Design the inner bearing of a piston rod in a robot's spring balancer. It sits in the rod's end and slides along a fixed steel tube, 45 mm in outside diameter, while a second guide holds the rod about 270 mm away or more.

The rod's end has a bore of 55 mm, 44 mm deep, which ends at a shoulder where the bore narrows to 50 mm. The rod moves 224 mm at up to 0.5 m/s, many times an hour over two shifts. The weight of the unit presses sideways with about 250 N. The bearing runs in grease in a closed case and cannot be reached without opening it. It must not creep out of the rod or bind if the two guides are slightly out of line. 1,600 a year.

Since nobody will see this bearing for years, I choose phosphor bronze, which wears slowly in grease. It prefers a hardened shaft and a steady supply of grease, but under so light a load it can run on the plain steel tube. It is turned from tube.

The length is 40 mm, so it lies fully inside the 44 mm seat with its end protected. Over 45 × 40 mm the 250 N make only 0.14 MPa, and wear should be slow.

The outside is 55.1 mm, a 0.1 mm press fit that keeps it in the rod, and it is pushed home against the shoulder. The bore is made 45.5 mm. The press fit closes it slightly, and what remains is still loose enough for the rod to follow its other guide without binding. Chamfers of 1 mm start the bush squarely in its seat.

CAD program (FreeCAD, mm):

```python
"""Guide bush, drawn where it sits in the rod: the rod's end is at z = 68, the shoulder at z = 112."""

import FreeCAD as App
import Part
from FreeCAD import Vector

TIGHT = 0.1
BUSH_SEAT, BUSH_START, BUSH_END = 55, 72, 112

start = Vector(0, 0, BUSH_START)
length = BUSH_END - BUSH_START
outer = Part.makeCylinder((BUSH_SEAT + TIGHT) / 2, length, start)
inner = Part.makeCylinder(45.5 / 2, length, start)
bush = outer.cut(inner)

# a lead-in chamfer on every outside corner
result = bush.makeChamfer(1, [e for e in bush.Edges if isinstance(e.Curve, Part.Circle)])
Part.show(result)
```
